- Carries a truck's power and control devices and takes the heat of three motor controllers. It should be wired on a bench and go in whole.
- Mounting wall behind, with windows; M5 threads at −375, 0 and 375 mm from the centreline, 905 and 1,104 mm over the floor.
- Power devices (width × height, mm): two controllers 180 × 140, one 130 × 100, two contactors 84 × 70, a fuse holder 64 × 110. All take M5 screws.
- Logic devices: a 340 mm rail with units up to 120 high, on M5, and a circuit board with M3 threads at 150 × 90.
- A cable guide needs two M5 threads at 142, heights 852 and 878.
- A latch rod's end with a 24 mm washer sits at (240, 850).
- Room: ±468 mm wide, heights 670 to 1,130.
- Vibration from driving. 50 a year.

Side by side the power devices take 722 mm, so I make the plate 800 mm wide and put them in one row. The logic devices go in a row above. With 400 mm of height, an 80 mm lane stays free between the large controllers and the tallest logic unit for cables.

The plate is 8 mm aluminium, laser cut. It spreads the controllers' heat and gives M5 screws up to 1.6 diameters of thread, so every device is fitted from the front and nothing needs a nut behind. It stays bare, because paint under the controllers would hold the heat back. How warm it gets is to be tested.

Six 5.5 mm holes match the wall's threads, so the wired plate comes off with six screws. It weighs 0.8 × 0.4 × 0.008 m × 2,700 = 6.9 kg before fitting. A 28 mm hole clears the latch rod's washer by 2 mm all round.

CAD program (build123d, mm):

```python
"""Device plate. The heat sink of the motor controllers."""

from build123d import *

CLEAR = {3: 3.4, 4: 4.5, 5: 5.5, 6: 6.6, 8: 9, 10: 11}
LARGE_WASHER = {8: (24, 8.4, 2), 10: (30, 10.5, 2.5)}
HARNESS_FOOT_SCREWS = [(142, 852), (142, 878)]
BAIL_TOP = 850
LATCH_Y = 240
LATCH_Z = BAIL_TOP
LATCH_BAR = 30
LATCH_ROD_D = 20
LATCH_REST_Y = -440
DEVICE_T, DEVICE_HALF, DEVICE_LOW, DEVICE_TOP = 8, 400, 720, 1120
DEVICE_SCREWS = [(y, z) for y in (-375, 0, 375) for z in (905, 1104)]
POWER_Z, LOGIC_Z = 800, 1010
FUSE_Y, CONTACTOR_YS, TRACTION_Y, LIFT_Y, STEERING_Y = 350, (272, 165), 15, -170, -328
LARGE_CASE, SMALL_CASE, CONTACTOR_CASE, FUSE_CASE = (180, 140, 60), (130, 100, 45), (84, 70, 60), (64, 110, 30)  # width, height, depth
RAIL_Y = -200
DIN_L = 340
BOARD_Y = 190
BOARD_HOLES = (150, 90)
CASE_FOOT_W = 16
SIDES = (-1, 1)


def grid(dx, dy, x=0, y=0):
    return [(x + i * dx / 2, y + j * dy / 2) for i in SIDES for j in SIDES]


def cut_circles(points, d):
    with Locations(*points):
        Circle(d / 2, mode=Mode.SUBTRACT)


def case_holes(case, x=0, y=0):
    return grid(case[0] - CASE_FOOT_W, case[1] - CASE_FOOT_W, x, y)


POWER_CASES = [(FUSE_CASE, FUSE_Y), *[(CONTACTOR_CASE, y) for y in CONTACTOR_YS], (LARGE_CASE, TRACTION_Y), (LARGE_CASE, LIFT_Y), (SMALL_CASE, STEERING_Y)]
POWER_HOLES = [p for case, y in POWER_CASES for p in case_holes(case, y, POWER_Z)]
DIN_HOLES = [(RAIL_Y + s * (DIN_L / 2 - 8), LOGIC_Z) for s in SIDES]
LATCH_RODS = [(LATCH_Y, LATCH_Z), (LATCH_REST_Y, LATCH_Z + LATCH_BAR - LATCH_ROD_D / 2)]

with BuildPart() as plate:
    with BuildSketch():
        with Locations((0, (DEVICE_LOW + DEVICE_TOP) / 2)):
            RectangleRounded(2 * DEVICE_HALF, DEVICE_TOP - DEVICE_LOW, 10)
        cut_circles(DEVICE_SCREWS, CLEAR[5])
        cut_circles(LATCH_RODS[:1], LARGE_WASHER[8][0] + 4)
        cut_circles(POWER_HOLES + DIN_HOLES + HARNESS_FOOT_SCREWS, 5)
        cut_circles(grid(*BOARD_HOLES, BOARD_Y, LOGIC_Z), 3)
    extrude(amount=DEVICE_T)

result = plate.part
```
